A toothed steel rack drives a combat robot's hammer. It slides on two strips, one at each side, that also stop it from tilting. Two a year.

Datum: the rack's centreline, at mid-travel.
- The rack is 176 mm long and travels 61.4 mm each way at up to 0.9 m/s, in grease.
- Each side of it has a groove 4.2 mm high. The groove's floor is 15 mm and the rack's side 20 mm from the centreline.
- The strip lies on an aluminium guide whose near edge is 21 mm from the centreline. M6 threads: 29 mm out, at 0, ±70 and ±140 mm.
- Worst load: 2.1 kN downwards per strip, 61 mm from the rack's middle, at either end of travel.
- In ordinary strokes the drive tilts the rack with up to 122 N m per strip. The pinion also presses it down with up to 0.62 kN per strip, as far as 56 mm from the rack's middle.
- The strip must be replaceable from above.

A steel rack in grease wants a softer partner that doesn't seize, so I use phosphor bronze. Drawn flat of 20 × 4 mm already has the thickness and surface needed. It is only sawn and drilled.

Thickness 4 mm leaves 0.2 mm play in the groove. Length follows from travel: 176 + 2 × 61.4 = 299 mm, so at 304 mm the rack never runs off an end. The inner edge stands 15.6 mm from the centreline, 0.6 mm short of the groove's floor, which gives 4.4 mm of bearing width.

There the worst load presses with about 12 MPa at the rack's end, because it acts off-centre. An ordinary stroke's tilting moment would give about 5 MPa if it spread over the rack's whole length. But the 0.2 mm play lets the rack tilt until it bears only near its ends. With the pinion's push, the end that is pressed down takes up to 0.62 / 2 + (122 + 0.62 × 56) / 176 = 1.2 kN. On the last 10 mm that is about 27 MPa, so I expect the first wear there. The lip overhangs the guide by 5.4 mm and bends under that end at about 144 MPa. Five 6.6 mm holes follow the guide's threads, and the screw heads stay 4 mm clear of the rack.

The part in CadQuery (millimetres):

```python
"""Gib: the strip that the rack slides on. The origin is the middle of its underside, 25.6 mm out from the rack's centreline, and +y points away from the rack."""

import cadquery as cq

CLEAR = {3: 3.4, 4: 4.5, 5: 5.5, 6: 6.6, 8: 9, 10: 10.5, 12: 13, 16: 17}  # clearance holes
FACE_W = 40
GIB_L = 304
GIB_W = 20
GIB_T = 4
GROOVE_DEPTH, RACK_FLOAT = 5, 0.6
GIB_Y = FACE_W / 2 - GROOVE_DEPTH + RACK_FLOAT
GIB_SCREW_Y, GIB_SCREWS = 29, (-140, -70, 0, 70, 140)

places = [(x, GIB_SCREW_Y - GIB_Y - GIB_W / 2) for x in GIB_SCREWS]

result = (
    cq.Workplane("XY")
    .box(GIB_L, GIB_W, GIB_T, centered=(True, True, False))
    .faces(">Z")
    .workplane(origin=(0, 0, 0))
    .pushPoints(places)
    .hole(CLEAR[6])
)
```
